- What it does: hides and shields four screw heads on the front of a robot's shoulder, in plain view.
- Where it sits: on a flat, upright strap of bright aluminium 47 mm wide. The strap's top is rounded and ends 25.5 mm above the centre; downward it goes on.
- In the strap, from that centre: an M5 thread in the middle, and four counterbores of 10 mm on a circle of 36 mm. The screw heads end 0.5 mm below the surface.
- Another screw head, 7.6 mm across, stands on the strap 42 mm below the centre and must stay free.
- The part moves with the arm and carries nothing.
- Technicians take it off to remove the arm.
- Quantity: 40 a year.

The counterbores reach out to 18 + 5 = 23 mm from the centre, and the strap ends at 23.5 mm. A disc 46.5 mm across fits between the two: it covers each hole by 0.25 mm and stays 0.25 mm inside the strap's edges. Its lower edge ends well above the free screw.

The heads lie below the surface, so the disc can be flat. It is cut by laser from 1 mm sheet of 5052, then tumbled and left bare to go with the bright strap. There is nothing to bend.

A 5.5 mm hole in the middle takes one M5 button screw, so one tool opens the way to all four screws. The cover is tight on size: on its screw the disc can shift by 0.25 mm, which uses up the whole margin over a counterbore. So it is centred by eye before the screw is tightened.

The part in build123d (millimetres):

```python
"""Yoke cap."""

from functools import cache
from build123d import *

PLATE = 1
CLEARANCE = {2: 2.4, 2.5: 2.9, 2.9: 3.4, 3: 3.4, 4: 4.5, 5: 5.5, 6: 6.6}
YOKE_WIDE = 47
X, Y, Z = Vector(1, 0, 0), Vector(0, 1, 0), Vector(0, 0, 1)
SKETCH_PLANES = {"x": (Plane.YZ, X), "y": (Plane.XZ, Y), "z": (Plane.XY, Z)}


def point(place, *p):
    return (place * Pos(*p)).position


def direction(place, v):
    return point(place, Vector(v)) - place.position


def disc(d, x=0, y=0):
    with BuildSketch() as sketch:
        with Locations((x, y)):
            Circle(d / 2)
    return sketch.sketch


def pad(axis, a, b, sketch, mode=Mode.ADD, at=Location()):
    """Extrudes a sketch along an axis from a to b. Its coordinates are the other two, in the order x, y, z."""
    plane, way = SKETCH_PLANES[axis]
    return extrude(at * Pos(way * min(a, b)) * plane.location * sketch, abs(b - a), dir=direction(at, way), mode=mode)


@cache
def make_yoke_cap():
    """It covers the screws of the shoulder's roll drive."""
    with BuildPart() as part:
        pad("y", -PLATE, 0, disc(YOKE_WIDE - 0.5) - disc(CLEARANCE[5]))
    return part.part


result = make_yoke_cap()
```
